Background: a drone carries its rotors in pairs, one ahead of the other, on a fore-and-aft member joined at its middle to a side arm. Design that member. Datum: its middle, on its axis.
- Middle joint: a 12 mm round sleeve reaching 25 mm each way. Upright 1.7 mm thread-forming screws cross it at 11 mm each way, and must leave no play.
- Arm: arrives from one side, 14° below level. Two cable looms with connectors of 4.5 x 3.2 mm enter from it and part, one to each end.
- Rotor pods: 12 mm clamps from 61 to 80 mm each way. A 3 mm peg enters from above at 74.5 mm, 1.2 mm deep. A connector sits in each open end.
- Load: 20 N upward at a rotor axis 105 mm from the middle.
- Every gram counts. In view, outdoors. 100,000 a year.

Wires inside, round clamps outside and little mass all point to thin tube. I use 12 mm 6063-T6 aluminium, sawn to 160 mm, drilled and anodised.

Bending sets the wall. At the screw holes, 20 N x 94 mm = 1.9 N m. With a 0.3 mm wall the drilled section sees about 70 MPa, well under yield. The tube then weighs 4.8 g; a 0.5 mm wall would make it 7.8 g.

So thin a tube could be squashed by a screw pulling across it. I therefore drill both walls to 1.35 mm, and the screws form their thread in the tube itself. That also takes out the play.

One 8 mm hole in the side wall, aimed 14° downward at the arm, lets the looms and their connectors in. It is centred near the level of the axis, where upward loads stress the wall least. The pegs' holes are 3.2 mm, in the top wall only, and leave 3.9 mm of metal to the tube's end.

The part in FreeCAD (millimetres):

```python
"""Boom. Along Y; its tee's arm lies toward -X and ARM_RISE below. The tee's screws form their thread in both its walls, so they leave no play and cannot squash it."""

import math
import FreeCAD as App
import Part
from FreeCAD import Vector

ROTOR_Y = 105
ARM_RISE = 14
ARM_SLOPE = math.tan(math.radians(ARM_RISE))
PILOT_D = 1.35
TUBE_D = 12
BOOM_WALL = 0.3
TUBE_R = TUBE_D / 2
POD_PEG_D = 3
PEG_PLAY = 0.2
WIRE_HOLE_D = 8
TEE_PIN_Y = 11
BOOM_END, POD_PEG_Y = 25, 30.5
BOOM_LENGTH = 2 * (ROTOR_Y - BOOM_END)
UP = Vector(0, 0, 1)
DOWN = Vector(0, 0, -1)


def pin(at, way, d, length):
    """A round solid, d across at its root."""
    return Part.makeCylinder(d / 2, length, at, way)


start = Vector(0, -BOOM_LENGTH / 2, 0)
along = Vector(0, 1, 0)
boom = Part.makeCylinder(TUBE_R, BOOM_LENGTH, start, along)
boom = boom.cut(Part.makeCylinder(TUBE_R - BOOM_WALL, BOOM_LENGTH, start, along))
for end in (-1, 1):
    boom = boom.cut(pin(Vector(0, end * TEE_PIN_Y, TUBE_D), DOWN, PILOT_D, 2 * TUBE_D))
    boom = boom.cut(pin(Vector(0, end * (ROTOR_Y - POD_PEG_Y), 0), UP, POD_PEG_D + PEG_PLAY, TUBE_D))
boom = boom.cut(pin(Vector(0, 0, 0), Vector(-1, 0, -ARM_SLOPE), WIRE_HOLE_D, TUBE_D))

result = boom
Part.show(result)
```
